This cup surrounds the magnet of a brushless fan motor and carries the flux between its poles. It spins at 16,000 rpm in room air.

Inside goes a flexible ferrite ring, 28.2 mm outside and 17 mm long, four poles, 50 µWb a pole. It needs 0.2 mm of interference on the diameter to centre itself. The ring may stand out of the open end by 1.5 mm.

Outside, a plastic fan hub is pressed on; its hollow will be moulded to your shape, within 30.5 mm across and 21 mm long. The hub has five 2 mm studs on a 15 mm circle, which must pass through the closed end. A brass bush with a 5.98 mm spigot is riveted into the middle of that end and must sit true to the ring.

Torque is 0.02 N·m. We build 500,000 motors a year, with one cup in each.

Carrying flux calls for soft steel, and a cup at this volume for deep drawing: DC01 strip, 0.8 mm thick, zinc plated afterwards against rust.

The thickness comes from the flux. Each pole's 50 µWb splits two ways, so 25 µWb runs through the wall and its bend, about 17.8 mm² in section: 1.4 T, below where this steel saturates.

The inside is a straight 28.0 mm, for the ring's 0.2 mm of interference. The outside widens from 29.6 mm to 29.95 mm at the rim, as the wall thickens there. That taper lets the hub's hollow have draft and still grip along its length. The cup is 19.5 mm long.

The inner bend radius is 2 mm, two and a half thicknesses, which draws without tearing. The 6 mm centre hole is reamed after drawing so that the bush sits true. Five 2.2 mm holes give the studs 0.1 mm all round.

The model, in CadQuery:

```python
"""Yoke."""

import math
import cadquery as cq

DRAFT = 0.6  # degrees; the taper of the outside, which gives the hub's hollow its draft
SLOPE = math.tan(math.radians(DRAFT))
YOKE_D = 29.6
YOKE_L = 19.5
YOKE_T = 0.8
YOKE_BEND = 2
BUSH_D = 6
STUD_AT = 7.5
STUD_HOLE = 2.2
BLADES = 5
YOKE_WALL_H = YOKE_L - YOKE_BEND - YOKE_T


def yoke_outside():
    """The drawn wall thickens toward its rim."""
    return (
        cq.Workplane("XZ")
        .polyline([
            (0, 0),
            (YOKE_D / 2 + SLOPE * YOKE_WALL_H, 0),
            (YOKE_D / 2 - SLOPE * (YOKE_L - YOKE_WALL_H), YOKE_L),
            (0, YOKE_L),
        ])
        .close()
        .revolve(360, (0, 0, 0), (0, 1, 0))
        .edges(">Z")
        .fillet(YOKE_BEND + YOKE_T)
    )


def yoke_inside():
    return (
        cq.Workplane("XY")
        .circle(YOKE_D / 2 - YOKE_T)
        .extrude(YOKE_L - YOKE_T)
        .edges(">Z")
        .fillet(YOKE_BEND)
    )


yoke = (
    yoke_outside()
    .cut(yoke_inside())
    .faces(">Z")
    .workplane(origin=(0, 0, 0))
    .hole(BUSH_D)
    .polarArray(STUD_AT, 0, 360, BLADES)
    .hole(STUD_HOLE)
)

result = yoke
```
